- Body-side half of the fold joint in a spray drone's arm; 1,200 a year.
- Datum: u along the arm from the hinge bolt, v across, z up; the arm's axis is v = z = 0.
- Inner tube: 37 mm bore, ending at u = -33, with M3 screw holes above and below at u = -59.
- Other half: a tongue 18 mm thick, v = -17 to 20.4, starting at u = -5. Its 45.2 mm collar butts at u = 15. It swings 130 degrees and must then stop.
- Hinge bolt: M4, vertical at v = 16, entering from below; its head is 5.4 mm across.
- Lock sleeve: M48 x 1.5, 52 mm outside, mouth at u = -29; an O-ring 45 x 2 drags in its 48.6 mm mouth.
- Three leads and a 6 mm hose pass through the middle, and slide when folding.
- Load: 44 N m of bending at u = -33. Outdoors, wet.

Most of the fork is round, so it is turned from 6061-T6 tube in two set-ups; slot, bolt holes and stop are milled afterwards.

A 36.8 mm spigot, 32 mm long, is bonded and screwed into the tube. With its 30 mm bore it sees 44 N m / 2,730 mm³ = 16 MPa. The bore flares to 34 mm at the inner end, so leads and hose slide in without catching.

Behind 8 mm of M48 thread a 45.2 mm groove takes the O-ring.

The slot is 18.2 mm wide, 0.2 mm over the tongue. At v = 16 the upper cheek is solid for nearly 7 mm, enough for the M4 thread. The lower cheek has a 5.5 mm hole that guides the bolt's head.

A slanted land in the slot meets the tongue's side flat at 130 degrees. The cheeks' corners step back 1.5 mm so that the collar swings past.

The part in FreeCAD (millimetres):

```python
"""Hinge fork."""

import math
import FreeCAD as App
import Part
from FreeCAD import Vector

FOLD_ANGLE = 130
LEAD_IN = 0.5
PIN_V = 16
PIN_D = 4
PIN_GUIDE_D = 5.5
SPIGOT_D, SPIGOT_L, SPIGOT_SCREW = 36.8, 32, 26
FOLD_BORE, FORK_BORE, FOLD_D = 30, 31, 45.2
FORK_FLARE = (34, 3.5)  # the leads and the hose slide into the fork over it
FLANGE_U, FLANGE_T = -33, 3
LAND_D = 48.3
LAND_L = 2
LOCK_THREAD = 48
RELIEF_W, THREAD_END_U = 2.5, -17.5
BUTT_U = 15
CHEEK_STEP = 1.5
TONGUE_H = 18
TONGUE_PLAY = 0.2
TONGUE_V = (-17, 20.4)
SPOT_D, SPOT_Z = 9, -12
SLOT_U = -8
STOP_V = PIN_V + (TONGUE_V[1] - PIN_V + SLOT_U * math.sin(math.radians(FOLD_ANGLE))) / math.cos(math.radians(FOLD_ANGLE))
SLEEVE_D = 52


def tan(degrees):
    return math.tan(math.radians(degrees))


def outline(corners, z=0):
    """A face through corners (x, y)."""
    points = [Vector(x, y, z) for x, y in corners]
    return Part.Face(Part.makePolygon(points + points[:1]))


def about_x(profile):
    """The half section (radius, x) of a round piece that lies along x."""
    return outline([(x, r) for r, x in profile])


FORK_END = FLANGE_U - SPIGOT_L
LAND_U = FLANGE_U + FLANGE_T
RELIEF_U = LAND_U + LAND_L
FORK_SPIGOT = [(SPIGOT_D / 2 - LEAD_IN, FORK_END), (SPIGOT_D / 2, FORK_END + LEAD_IN), (SPIGOT_D / 2, FLANGE_U), (SLEEVE_D / 2, FLANGE_U)]
FORK_LAND = [(SLEEVE_D / 2, LAND_U), (LAND_D / 2, LAND_U), (LAND_D / 2, RELIEF_U)]
FORK_RELIEF = [(FOLD_D / 2, RELIEF_U), (FOLD_D / 2, RELIEF_U + RELIEF_W)]
FORK_NOSE = [(LOCK_THREAD / 2, RELIEF_U + RELIEF_W), (LOCK_THREAD / 2, THREAD_END_U - 1), (LOCK_THREAD / 2 - 1, THREAD_END_U), (FOLD_D / 2, THREAD_END_U),
             (FOLD_D / 2, BUTT_U - LEAD_IN), (FOLD_D / 2 - LEAD_IN, BUTT_U)]
FORK_MOUTH = [(FORK_BORE / 2, BUTT_U), (FORK_BORE / 2, RELIEF_U), (FOLD_BORE / 2, LAND_U)]
FORK_THROAT = [(FORK_FLARE[0] / 2, FORK_END), (FOLD_BORE / 2, FORK_END + FORK_FLARE[1])]
CHEEK_Z = (TONGUE_H + TONGUE_PLAY) / 2


def pin_spot():
    r = SPOT_D / 2
    low, high = PIN_V, PIN_V + 10
    return Part.Face(Part.Wire([
        Part.Arc(Vector(-r, low, SPOT_Z), Vector(0, low - r, SPOT_Z), Vector(r, low, SPOT_Z)).toShape(),
        Part.LineSegment(Vector(r, low, SPOT_Z), Vector(r, high, SPOT_Z)).toShape(),
        Part.Arc(Vector(r, high, SPOT_Z), Vector(0, high + r, SPOT_Z), Vector(-r, high, SPOT_Z)).toShape(),
        Part.LineSegment(Vector(-r, high, SPOT_Z), Vector(-r, low, SPOT_Z)).toShape(),
    ]))


def fork_slot():
    """The slot seen along the pin: its floor, and the land that stops the tongue."""
    far = SLEEVE_D / 2
    return outline([(SLOT_U, -far), (far, -far), (far, far), (SLOT_U + (far - STOP_V) / tan(FOLD_ANGLE), far), (SLOT_U, STOP_V)], -CHEEK_Z)


fork = about_x([*FORK_THROAT[::-1], *FORK_SPIGOT, *FORK_LAND, *FORK_RELIEF, *FORK_NOSE, *FORK_MOUTH]).revolve(Vector(0, 0, 0), Vector(1, 0, 0), 360)
fork = fork.cut(fork_slot().extrude(Vector(0, 0, 2 * CHEEK_Z)))
# The cheeks' corners step back, so that the collar swings past them.
fork = fork.cut(Part.makeBox(5, 20, 60, Vector(BUTT_U - CHEEK_STEP, PIN_V - 1, -30)))
fork = fork.cut(pin_spot().extrude(Vector(0, 0, -15)))
fork = fork.cut(Part.makeCylinder(PIN_D / 2, 60, Vector(0, PIN_V, -30)))
fork = fork.cut(Part.makeCylinder(PIN_GUIDE_D / 2, -SPOT_Z, Vector(0, PIN_V, SPOT_Z)))
fork = fork.cut(Part.makeCylinder(3 / 2, 60, Vector(FLANGE_U - SPIGOT_SCREW, 0, -30)))

result = fork.removeSplitter()
Part.show(result)
```
